On the drive axle of an indoor robot there is a 7 mm gap between the outer wheel bearing and the wheel hub. Fill it, so that one screw in the axle's end can clamp hub and bearings against the axle's shoulder.

The axle is 19.98 mm in diameter here. The bearing is a 6004: its inner ring turns with the axle and is 27 mm across at the face; the outer ring stands still. For the first 4 mm from the bearing the part turns inside a fixed bore of 35 mm. The aluminium hub has a flat face on the other side.

Reckon with 10 kN of clamping force and 120 rpm. 40 pieces a year.

A plain ring is enough, provided that it touches nothing that stands still. Its outside is 26 mm: inside the 27 mm face of the inner ring, so it can't rub on the outer one, and 4.5 mm clear of the fixed bore.

The bore is 20.25 mm. That slides over the axle by hand; the ring needs no close fit, because its faces do the work. It is 7 mm long, and the faces must be parallel, or the clamping force would bend the axle.

Between bore and outside 209 mm² remain, so 10 kN gives 48 MPa. C45 takes that without settling, and the joint stays tight. It is turned and parted off from 28 mm bar, then blackened.

CAD program (build123d, mm):

```python
"""Axle spacer."""

from build123d import *

LOW = (Align.CENTER, Align.CENTER, Align.MIN)
WHEEL_W = 50
TRACK = 520
GEAR_Y = 195  # output face of the gearbox; lengths along the axle count outward from here
BEARING_BORE = 20
BEARING_W = 12
BEARING_AT = 53
WHEEL_AT = TRACK / 2 - WHEEL_W / 2 - GEAR_Y
DISH_DEEP = 44
SPACER = (BEARING_BORE + 0.25, 26, WHEEL_AT + DISH_DEEP - BEARING_AT - 2 * BEARING_W)


def make_ring(bore, outside, length):
    with BuildPart() as piece:
        Cylinder(outside / 2, length, align=LOW)
        Hole(bore / 2)
    return piece.part


result = make_ring(*SPACER)
```
